This is the foot of a robot arm. It carries the first joint and takes in the supply cable. Heights are from the mounting plate, angles from the cable side.
- Plate: four M8 threads on a 134 mm circle at 45°, and 6 mm pins on that circle at 90° and 270°. Bolts go in from above.
- Joint flange: seats at 103 mm, 108 mm across, with an 88 mm spigot 3 mm long. It has twelve M4 threads on a 96 mm circle, the first at 15°, and a radial slot for a 4 mm pin at 0°.
- A housing 120 mm across turns above 105 mm. A rubber seal with a 108 mm seat fills the 8 mm below it.
- Cable socket: M24 × 1.5, 20 mm of thread, 27 mm hexagon, 21 mm up, flush with the outside. Its shell carries the earth.
- A 122 mm cover, 2 mm thick, closes the underside on four M3 screws, on a 115 mm circle, the first at 22.5°. Inside the screws it presses a foam gasket, 104 mm inside, 110 mm outside and 2 mm thick, to 1.4 mm.
- A cable clamp hangs inside on an M3 stud, 48 mm from the axis at 180°.
- Foot within 170 mm.
- Torque 200 N m, tilting moment 200 N m.
- IP54; 500 a year.

The base has to pass 200 N m from a 96 mm screw circle to a 134 mm one, and leave room for cable between them. It is round almost everywhere, so I turn it from thick 6061-T6 tube, mill the rest and anodise it. The M24 thread is masked and stays bare, as the base is earthed through the socket's shell.

The foot is 149 mm across, which leaves 3 mm outside the bolt holes. From 41 mm up it tapers to the housing's 120 mm. The bolts sit in recesses with floors at 26 mm, open to the outside for a key. Tilting loads one bolt with at most 200 / (2 × 0.067) = 1.5 kN.

A 14 mm ring at the top takes the flange. Its screws enter from below, through the 104 mm bore, so none show. A neck 108 mm across, from 97 to 103 mm, seats the seal. One plate pin gets a round hole and the other a radial slot, so the pins can't fight over their spacing. The cover lies in a 4.5 mm recess, which keeps it and its screw heads off the plate.

The part in CadQuery (millimetres):

```python
"""Base."""

import cadquery as cq
import math

SHOULDER_HEIGHT = 178
LARGE_R, LARGE_FACE_Z, LARGE_GEAR_R, LARGE_SPIGOT = 60, -75, 55, 11
SEAM = 2
BASE_SEAM = 8
LEAD_IN, EDGE = 0.5, 0.3  # chamfers
STOP_T = 3
GASKET_T, SQUEEZE = 2, 0.6  # closed-cell foam
PITCH = {3: 0.5}
CLEAR = {4: 4.5, 8: 9}
FLANGE_R = LARGE_GEAR_R - 1
RING_T = LARGE_SPIGOT + STOP_T
BASE_R, BASE_FOOT, BASE_CONE, BASE_BLEND, BASE_BORE_R = 74.5, 41, 85, 15, 52
BASE_FACE = SHOULDER_HEIGHT + LARGE_FACE_Z
BOLT_R, BOLT_SEAT, RECESS_R, RECESS_AT, RECESS_FLARE = 67, 26, 8, 68.2, 10  # four M8 bolts
BASE_DOWEL, BASE_DOWEL_DEPTH, BASE_SLOT = 6, 8, 2
BASE_SPIGOT_R, FLANGE_SCREWS_R, FLANGE_SCREWS, FLANGE_SCREW, FLANGE_DOWEL = 44, 48, 12, (4, 25), (4, 12)  # the first joint is screwed on from under the base
COVER_R = 61
COVER_DEPTH = 4.5
COVER_SCREWS_R = 57.5
COVER_START = 22.5
COVER_THREAD = 8
COVER_GASKET_R = 55
INLET_Z = 21
INLET_THREAD = 24
INLET_POCKET = 36
INLET_FLOOR = 70
CLIP_R = 48


def polar(r, angle):
    return r * math.cos(math.radians(angle)), r * math.sin(math.radians(angle))


def circle_of(r, count, start=0):
    return [polar(r, start + 360 * k / count) for k in range(count)]


def chamfered(points):
    """A closed outline; a point with a third value is a corner chamfered by so much."""
    out = []
    for before, point, after in zip(points[-1:] + points, points, points[1:] + points):
        here = point[:2]
        if len(point) == 2:
            out.append(here)
        else:
            out += [tuple(a + (b - a) * point[2] / math.dist(here, other[:2]) for a, b in zip(here, other)) for other in (before, after)]
    return out


def holes(part, plane, points, d, depth):
    """Holes into the part, from a plane whose normal points out of it."""
    return part.copyWorkplane(cq.Workplane(plane)).pushPoints(points).hole(d, depth)


def tap_drill(d, depth):
    """Diameter and depth of the hole under a thread."""
    return d - PITCH[d], depth + 2 * PITCH[d]


def tapped(part, plane, points, d, depth):
    part = holes(part, plane, points, d, depth)
    return holes(part, plane, points, *tap_drill(d, depth))


def reamed(part, plane, points, d, depth):
    part = holes(part, plane, points, d, depth)
    return holes(part, plane, points, d - 0.2, depth + 1)


def up(z):
    return cq.Plane(origin=(0, 0, z), xDir=(1, 0, 0), normal=(0, 0, 1))


def down(z):
    return cq.Plane(origin=(0, 0, z), xDir=(1, 0, 0), normal=(0, 0, -1))


def across(x):
    """The plane square to the X axis at x; its own X is the piece's Z."""
    return cq.Plane(origin=(x, 0, 0), xDir=(0, 0, 1), normal=(1, 0, 0))


def base_section():
    shoulder, step = BASE_FACE + SEAM - BASE_SEAM, COVER_DEPTH + GASKET_T - SQUEEZE
    return [(COVER_R + 0.2, 0, EDGE), (BASE_R, 0, LEAD_IN), (BASE_R, BASE_FOOT), (LARGE_R, BASE_CONE), (LARGE_R, shoulder, LEAD_IN), (FLANGE_R, shoulder),
            (FLANGE_R, BASE_FACE, EDGE), (BASE_SPIGOT_R, BASE_FACE, LEAD_IN), (BASE_SPIGOT_R, BASE_FACE - RING_T), (BASE_BORE_R, BASE_FACE - RING_T),
            (BASE_BORE_R, step), (COVER_GASKET_R, step), (COVER_GASKET_R, COVER_DEPTH), (COVER_R + 0.2, COVER_DEPTH)]


BOLTS, COVER_SCREWS = circle_of(BOLT_R, 4, 45), circle_of(COVER_SCREWS_R, 4, COVER_START)
FLANGE_HOLES = circle_of(FLANGE_SCREWS_R, FLANGE_SCREWS, 180 / FLANGE_SCREWS)

part = (
    cq.Workplane("XZ")
    .polyline(chamfered(base_section()))
    .close()
    .revolve(360, (0, 0, 0), (0, 1, 0))
    .edges("%CIRCLE")
    .filter(lambda e: min(abs(e.Center().z - z) for z in (BASE_FOOT, BASE_CONE)) < 0.01)
    .fillet(BASE_BLEND)
)

side, out = polar(RECESS_R, 90 + RECESS_FLARE), polar(2 * RECESS_R, RECESS_FLARE)
far = (side[0] + out[0], side[1] + out[1])
recess = (
    cq.Workplane("XY", origin=(RECESS_AT, 0, BOLT_SEAT))
    .moveTo(far[0], -far[1])
    .lineTo(side[0], -side[1])
    .threePointArc((-RECESS_R, 0), side)
    .lineTo(*far)
    .close()
    .extrude(BASE_FACE)
)
for k in range(4):
    part = part.cut(recess.rotate((0, 0, 0), (0, 0, 1), 45 + 90 * k))

part = holes(part, up(BOLT_SEAT), BOLTS, CLEAR[8], BOLT_SEAT)
part = holes(part, up(BASE_FACE), FLANGE_HOLES, CLEAR[FLANGE_SCREW[0]], RING_T)
part = reamed(part, up(BASE_FACE), [(FLANGE_SCREWS_R, 0)], FLANGE_DOWEL[0], FLANGE_DOWEL[1] / 2)
part = holes(part, up(BASE_FACE), [(-CLIP_R, 0)], 3, RING_T)
part = reamed(part, down(0), [(0, BOLT_R)], BASE_DOWEL, BASE_DOWEL_DEPTH)
slot = cq.Workplane("XY").center(0, BOLT_R).slot2D(BASE_SLOT + BASE_DOWEL, BASE_DOWEL, 90).extrude(BASE_DOWEL_DEPTH)
part = part.cut(slot)
part = tapped(part, down(COVER_DEPTH), [(x, -y) for x, y in COVER_SCREWS], 3, COVER_THREAD)
part = holes(part, across(BASE_R), [(INLET_Z, 0)], INLET_POCKET, BASE_R - INLET_FLOOR)
part = holes(part, across(INLET_FLOOR), [(INLET_Z, 0)], INLET_THREAD, INLET_FLOOR - BASE_BORE_R + 2)

result = part
```
